Please design the cross member at the cable end of a generator's skid. It carries one side of the electrical output box and is the set's earthing point.

Datum: middle of its top, which is level with the rails; x toward the engine, y to the left. The rails' webs are at y = ±595 mm.

- Output box: two feet of 2 mm sheet at y = ±359, each with bolt holes for M8 at x = -40 and 15.
- Earth: M10 studs at x = -30, y = -500, -290 and 200, for lugs of cables up to 70 mm². Nuts can be put on from below.
- Cable duct: an M6 pillar at x = 0, y = 331.
- A 10 mm conduit runs along the engine side from y = 250 to y = -460, 54 mm below the top, and needs a hold every 150 mm.

The box weighs about 150 kg. At 1 g lengthwise in transport, half its weight plus tipping gives 2.4 kN here. Outdoor use; 400 a year.

Box, duct and earth studs all want a flat top, and the studs want room for nuts beneath. So I fold a channel that is open below: 150 mm wide, 80 mm deep, from 8 mm S235, laser-cut and welded between the rails.

Each foot brings 1.2 kN, 236 mm from the rail. That makes 283 N m, and with a section modulus of about 22,500 mm³ at the slotted leg the stress is some 13 N/mm². The plate is thick for its threads: 8 mm gives the four M8 holes one diameter of thread, and the M6 hole more.

The earth studs pass through 11 mm holes and take lock nuts below. Their seats are masked when the part is painted, because paint would insulate the lugs.

The conduit needs no clips. Five pairs of slots, 145 mm apart in the engine-side leg, leave 8 mm bridges, and a cable tie goes round each.

CAD program (FreeCAD, mm):

```python
"""Rear cross member."""

import FreeCAD as App
import Part
from FreeCAD import Vector

SIDES = (-1, 1)
SKID_T = 8
SKID_IN = 595
CROSS_W, CROSS_H, CROSS_R = 150, 80, 12
SHEET = 2
MOUNT_Y = 290
BOX_L = 850
BOX_HALF = 375
RIM_SCREW_IN = 16
BOX_BOLT_XS = (335, 390)
EARTH_STUD_X = -30
EARTH_STUD_YS = (-500, -MOUNT_Y, 200)
PILLAR_Y = 331
TIE_SLOT_L, TIE_SLOT_W, TIE_BRIDGE, TIE_PITCH = 8, 3, 8, 145  # for cable ties 4.8 wide; in thick plate they grow with the plate
LEAK_RUN_DROP = 54  # where the run lies on the skid
HOLE = {10: 11}  # ISO 273, medium


def rounded_bar(width, top, radius):
    """A bar along Y from the foot of the member to top, with its two long upper edges rounded."""
    bar = Part.makeBox(width, 2 * SKID_IN, CROSS_H + top, Vector(-width / 2, -SKID_IN, -CROSS_H))
    edges = [e for e in bar.Edges
             if abs(e.CenterOfMass.z - top) < 0.01 and abs(e.Length - 2 * SKID_IN) < 0.01]
    return bar.makeFillet(radius, edges)


def drill(screws, d, depth):
    """Holes under the heads of screws."""
    return [Part.makeCylinder(d / 2, depth, screw, Vector(0, 0, -1)) for screw in screws]


def tie_slots(bridges, t):
    """Two slots at each place, with the bridge for a cable tie between them."""
    length, width = max(TIE_SLOT_L, 1.5 * t), max(TIE_SLOT_W, t)
    slots = []
    for bridge in bridges:
        for s in SIDES:
            middle = bridge + Vector(0, 0, s * (TIE_BRIDGE + width) / 2)
            slots.append(Part.makeBox(2 * t, length, width, middle - Vector(t, length / 2, width / 2)))
    return slots


BOX_MIDDLE = (BOX_L - CROSS_W) / 2
BOX_BOLTS = [Vector(BOX_MIDDLE - x, s * (BOX_HALF - RIM_SCREW_IN), SHEET) for s in SIDES for x in BOX_BOLT_XS]
EARTH_STUDS = [Vector(EARTH_STUD_X, y, 0) for y in EARTH_STUD_YS]
PILLARS = [Vector(0, PILLAR_Y, 0)]
TIES = [Vector(CROSS_W / 2, 190 - n * TIE_PITCH, -LEAK_RUN_DROP) for n in range(5)]

member = rounded_bar(CROSS_W, 0, CROSS_R + SKID_T).cut(rounded_bar(CROSS_W - 2 * SKID_T, -SKID_T, CROSS_R))

holes = drill(EARTH_STUDS, HOLE[10], SKID_T)
holes += tie_slots(TIES, SKID_T)
holes += drill(PILLARS, 6, 12)
holes += drill(BOX_BOLTS, 8, SHEET + SKID_T)

result = member.cut(holes)
Part.show(result)
```
